A chuck is tightened by hand with a T-shaped key, and this is its stem; one goes with each chuck, 1,500 a year, and it lies about a dusty workshop. Its tip goes into a socket 8 mm square and 10 mm deep, whose mouth lies 1 mm below the chuck's rim, and its other end takes a round cross bar, 8 mm thick and 108 mm long, knurled over its middle 16 mm, which must stay in for good. The user pushes with 150 N near each end of the bar, about 15 N m in all, and needs at least 35 mm between bar and rim for the fingers.

Torque through the small square settles the material. At 7.85 mm across flats the shear stress is 15,000 / (0.208 × 7.85³) = 149 MPa, so I use C45, blackened against rust.

The stem is turned from 16 mm bright bar, 63 mm long. The square has 0.15 mm of play in its socket, and its corners are turned to 10.5 mm, so they do not dig into the socket's corners. It is 11 mm long, 1 mm more than the socket is deep, so it reaches the bottom before the thicker part touches the mouth. A 9 mm taper leads up to the full diameter.

The cross hole is 53 mm from the tip, which leaves 38 mm between bar and rim. It is reamed to 7.97 mm, so the 8 mm bar is a press fit on its knurl, with 4 mm of steel on either side of it.

CAD program (CadQuery, mm):

```python
"""Key shank."""

import cadquery as cq

EDGE = 0.5  # chamfer at the tip
SQUARE = 8
KEY_D, KEY_L, KEY_TIP_D, KEY_SQUARE_L, KEY_TAPER_L, KEY_EDGE = 16, 63, 10.5, 11, 9, 1.5
KEY_SQUARE = SQUARE - 0.15
BAR_HOLE = 7.97
BAR_Z = 53


def turned(*outline):
    """A solid of revolution about z, from (radius, z) corners."""
    return cq.Workplane("XZ").polyline(outline).close().revolve(360, (0, 0, 0), (0, 1, 0))


def key_outline():
    tip, r = KEY_TIP_D / 2, KEY_D / 2
    return [(tip - EDGE, 0), (tip, EDGE), (tip, KEY_SQUARE_L), (r, KEY_SQUARE_L + KEY_TAPER_L), (r, KEY_L - KEY_EDGE), (r - KEY_EDGE, KEY_L)]


around_square = (
    cq.Workplane("XY")
    .circle(KEY_D / 2)
    .rect(KEY_SQUARE, KEY_SQUARE)
    .extrude(KEY_SQUARE_L)
)
bar_hole = (
    cq.Workplane("XZ", origin=(0, 0, BAR_Z))
    .circle(BAR_HOLE / 2)
    .extrude(KEY_D, both=True)
)

shank = turned((0, 0), *key_outline(), (0, KEY_L)).cut(around_square).cut(bar_hole)

result = shank
```
